Under a transformer's steel cover, each of three supply bushings needs an insulator that holds its stem's nut away from the steel. That makes 900 a year.

Measure down from the cover's underside, on the stem's axis:
- The cover has a 28 mm hole. A pressboard cushion lies against it, 50 mm outside, 28 mm inside and 2 mm thick.
- The upper insulator's neck, 26 mm in diameter, comes down through the hole and ends at 12 mm.
- The stem is M12 and carries 152 A at 220 V to earth.
- A 24 mm brass washer presses upward at 32 mm. Its nut clamps the whole bushing with about 5 kN (estimated, from 12 N m on the nut).

The next bushing is 72 mm away; stay within 60 mm diameter. The part sits in the air cushion above the oil, at -45 °C on a cold start and up to 84 °C in service (estimated). The oil stands at 50 mm at 20 °C and swells to about 28 mm in full heat, so it then wets the part's foot. Keep at least 5.5 mm clearance and 6.3 mm creepage.

Compression, heat and oil all suit glazed porcelain. The clamping also bends the part, since the washer presses at a mean radius of 9.5 mm and the cushion bears at 20 mm. Across a diameter the moment is 5000 × 10.5 / π = 16,700 N mm, and the socket's floor, 2 × 18 mm wide and 18 mm thick, has a modulus of 36 × 18² / 6 = 1944 mm³. That makes 8.6 MPa on average and about twice as much, 17 MPa, at the bore; pressed porcelain bears some 40 MPa. The shape has no undercut along its axis, so it can be pressed, then glazed and fired. At 900 a year that saves turning each one.

It is a ring 50 mm across and 30 mm high, which fills the space between cushion and washer. The 14 mm bore clears the M12 stem by 1 mm all round.

The top has a socket 30 mm wide and 12 mm deep. The upper insulator's neck enters it by 10 mm, with 2 mm free at its side and end, so the two insulators do not bear on each other. The overlap also blocks the straight way from the stem to the edge of the cover's hole: the surface there is 8 + 12 = 20 mm long.

The lower outer edge is rounded by 8 mm. This leaves a flat 34 mm across for the 24 mm washer. From the washer round the outside to the cushion the surface measures 5 + 12.6 + 22 = 40 mm, well over 6.3.

The part in OpenSCAD (millimetres):

```openscad
// Input lower insulator, for a supply bushing.
// Origin: on the stem's axis, in the washer's face, 32 mm below the cover; z points up.

$fn = 96;

INPUT_STEM = 12;
INPUT_HOLE = 28;
INPUT_D = 50;
NECK_PLAY = 2;
LOWER_H = 30;
STEM_PLAY = 2;
NECK_DEPTH = 12;
EDGE_R = 8;

module insulator_profile() {
    outer = INPUT_D / 2;
    bore = (INPUT_STEM + STEM_PLAY) / 2;
    neck = (INPUT_HOLE + NECK_PLAY) / 2;
    steps = $fn / 4;

    polygon(concat(
        [[bore, 0]],
        // rounded lower outer edge
        [for (i = [0 : steps])
            let (a = -90 + 90 * i / steps)
            [outer - EDGE_R + EDGE_R * cos(a), EDGE_R + EDGE_R * sin(a)]],
        [
            [outer, LOWER_H],
            [neck, LOWER_H],
            [neck, LOWER_H - NECK_DEPTH],
            [bore, LOWER_H - NECK_DEPTH]
        ]
    ));
}

rotate_extrude()
    insulator_profile();
```
